Design the motor shaft of a robot's wrist joint: 3,030 rpm, 0.35 N m, both directions, 3,000 a year. A Ø10 wire tube stands inside it and turns slowly. Heights are from the lower face of the gear's cam.

| Neighbour | Size | From – to |
|---|---|---|
| Lip seal, pushed on over the shaft's end | Ø13 | -3.5 – -0.5 |
| Gear cam, H7 bore with a flat 6.9 from the axis, which runs from 0 to 5.5 | Ø15 | 0 – 7 |
| Lip seal | Ø17 | 18.2 – 21.2 |
| Front bearing | Ø17 | 21.5 – 26.5 |
| Magnet ring, bonded | Ø26 | 28.5 – 46.5 |
| Rear bearing | Ø15 | 48 – 53 |
| Brake sleeve, pressed | Ø15 | 53 – 57.5 |
| Brake plates, bores with a flat 6.9 from the axis | Ø15 | 60.5 – 65.5 |
| Circlip DIN 471 | Ø15 | 65.5 |
| Encoder hub, slides on | Ø14.97 | 70 – 74.4 |

The cam pushes along the shaft either way.

Torque is no problem here. Even the ring at the cam sees under 1 MPa: 350 × 7.5/3,530. Wall and wear decide, since an Ø11 bore is needed to keep 0.5 mm round the wire tube. That leaves 1 mm of wall at the Ø13 nose. I take 42CrMo4, which is strong in thin walls and can be hardened where the seal lip runs.

The diameters fall from a collar in the middle toward both ends. Front bearing and cam go on from the nose, magnets, rear bearing and brake from the other side. Each stops at a shoulder, except the brake sleeve, which stops on the rear bearing. The nose has a slim taper that opens the seal's lip.

The cam seat is Ø15.04, a firm press that holds the cam against thrust, and a flat drives it. A second flat runs to the rear end for the brake plates. Past the brake sleeve the shaft drops to Ø14.95, so that later parts slide on. The front has such a step too: the journal is Ø16.95 from 7 to 21.3, and Ø17.01 only from there to 26.5. With Ø17.01 all the way, the front bearing would be pressed right across the land of the Ø17 seal and could score it. The seal allows a shaft up to 0.11 under its size, and this one is 0.05 under. The shaft is turned, and both flats are milled. Where the two seal lips run it is then plunge-ground, since the fine spiral that turning leaves would pump grease out in one direction.

The model, in CadQuery:

```python
"""Small motor shaft. z runs from the nose to the rear end; the brief's datum, the lower face of the cam, lies at z = -41."""

import math
import cadquery as cq

LEAD_IN = 0.4
BOND_PLAY = 0.06
BEARING_GRIP = 0.01
RUNNING_PLAY = 0.05
CAM_GRIP = 0.04
SEAL_LEAD_IN = (0.5, 1.2)  # on the shaft's nose, which enters its seal against the lip
CARRIER_THICK = 6
PRELOAD_HIGH = 1.5
SHAFT_FLAT = 0.7  # depth of the flats that drive the cam and the clutch plates
STAR_THICK = 2
FRICTION_THICK = 0.5
SLEEVE_OVER = 1.5
CLUTCH_SHIM = 0.5
CLUTCH_PLATE = 1
CLUTCH_FITTED = 2.5
STAR_OVER = SLEEVE_OVER + CLUTCH_SHIM + CLUTCH_FITTED + CLUTCH_PLATE + FRICTION_THICK  # above the carrier
POST_HIGH = 12
BOARD_THICK = 1.6
SHAFT_OVER = 4.8


class Module:
    """The sizes of one joint module, and the levels along its axis that follow from them."""

    def __init__(self, **sizes):
        self.seat, self.gear_long, self.ring_wide = sizes["seat"], sizes["gear_long"], sizes["ring_wide"]
        self.hub_low, self.seal, self.nose_seal = sizes["hub_low"], sizes["seal"], sizes["nose_seal"]
        self.front, self.rear, self.cam_d, self.tube, self.clip = sizes["front"], sizes["rear"], sizes["cam_d"], sizes["tube"], sizes["clip"]
        self.rotor_d, self.stack, self.stack_z, self.sleeve_top = sizes["rotor_d"], sizes["stack"], sizes["stack_z"], sizes["sleeve_top"]
        self.gear_face = self.seat - self.gear_long
        self.cam_low = self.gear_face + 1.5
        self.cam_top = self.cam_low + self.ring_wide + 1
        self.nose_seal_z = self.gear_face + 1 - self.nose_seal[2]
        self.seal_z = self.hub_low + 1.2
        self.front_z = self.seal_z + self.seal[2] + 0.3
        self.hub_top = self.front_z + self.front[2]
        self.rotor_z = self.stack_z - 2
        self.deck = self.sleeve_top + CARRIER_THICK
        self.rear_top = self.deck - 1.5 - PRELOAD_HIGH
        self.star_z = self.deck + STAR_OVER
        self.clip_z = self.star_z + STAR_THICK + FRICTION_THICK + CLUTCH_PLATE
        self.shim_z = self.deck + SLEEVE_OVER
        self.flat_z = self.shim_z + CLUTCH_FITTED - CLUTCH_SHIM
        self.end_d = self.rear[0] - RUNNING_PLAY  # bearing and brake sleeve slide over the shaft's end to their seat
        self.end_flat = self.rear[0] / 2 - SHAFT_FLAT
        self.board_z = self.deck + POST_HIGH
        self.board_top = self.board_z + BOARD_THICK
        self.plate_z = self.board_top + POST_HIGH


SMALL = Module(
    gear_long=23.5, seat=-19, ring_wide=6,
    hub_low=-24, seal=(17, 23, 3), nose_seal=(13, 19, 3), front=(17, 26, 5), rear=(15, 24, 5),
    cam_d=15, tube=(10, 7.5), clip=(14.3, 1),
    stack=14, stack_z=-10.5, rotor_d=26, sleeve_top=9,
)


def chamfered(points):
    """A run of (r, z) points; a third number is the chamfer of that corner."""
    run = []
    for k, (r, z, *size) in enumerate(points):
        for other in (points[k - 1], points[(k + 1) % len(points)]) if size else ():
            share = size[0] / math.dist((r, z), other[:2])
            run.append((r + (other[0] - r) * share, z + (other[1] - z) * share))
        if not size:
            run.append((r, z))
    return run


def revolved(points):
    """A round piece, from its half section revolved about z."""
    return cq.Workplane("XZ").polyline(chamfered(points)).close().revolve(360, (0, 0, 0), (0, 1, 0))


def annulus(bore, outside, low, high):
    return [(bore / 2, low), (outside / 2, low), (outside / 2, high), (bore / 2, high)]


def shaft_section(m):
    """From the nose: seal land, cam seat, second seal land, front journal, rotor seat, rear journal, and the end for clutch and encoder."""
    bore, nose, cam, front, rear = m.tube[0] / 2 + 0.5, m.nose_seal[0] / 2, (m.cam_d + CAM_GRIP) / 2, (m.front[0] + BEARING_GRIP) / 2, (m.rear[0] + BEARING_GRIP) / 2
    low, top, seat, seat_top = m.nose_seal_z - 0.3, m.board_top + SHAFT_OVER, (m.rotor_d - BOND_PLAY) / 2, m.rotor_z + m.stack + 3
    land, land_top = (m.front[0] - RUNNING_PLAY) / 2, m.front_z - 0.2  # the front bearing slides over the second seal's land to its seat
    return [(nose - SEAL_LEAD_IN[0], low), (nose, low + SEAL_LEAD_IN[1]), (nose, m.cam_low), (cam, m.cam_low, LEAD_IN), (cam, m.cam_top), (land, m.cam_top, LEAD_IN),
            (land, land_top), (front, land_top), (front, m.hub_top), (front + 1.4, m.hub_top), (front + 1.4, m.rotor_z - 1.2), (seat + 1.2, m.rotor_z - 1.2), (seat + 1.2, m.rotor_z),
            (seat, m.rotor_z), (seat, seat_top, LEAD_IN), (rear + 1.4, seat_top), (rear + 1.4, m.rear_top - m.rear[2]),
            (rear, m.rear_top - m.rear[2]), (rear, m.shim_z), (m.end_d / 2, m.shim_z), (m.end_d / 2, top, LEAD_IN), (bore, top), (bore, low)]


m = SMALL

groove = revolved(annulus(m.clip[0], 2 * m.rear[0], m.clip_z - 0.1, m.clip_z + m.clip[1]))  # DIN 471 groove
cam_flat = cq.Workplane("XY", origin=(m.cam_d / 2 - SHAFT_FLAT, 0, m.cam_low)).box(3, m.cam_d, m.ring_wide, centered=(False, True, False))
end_flat = cq.Workplane("XY", origin=(m.end_flat, 0, m.flat_z)).box(3, m.end_d, m.plate_z, centered=(False, True, False))

result = revolved(shaft_section(m)).cut(groove).cut(cam_flat).cut(end_flat)
```
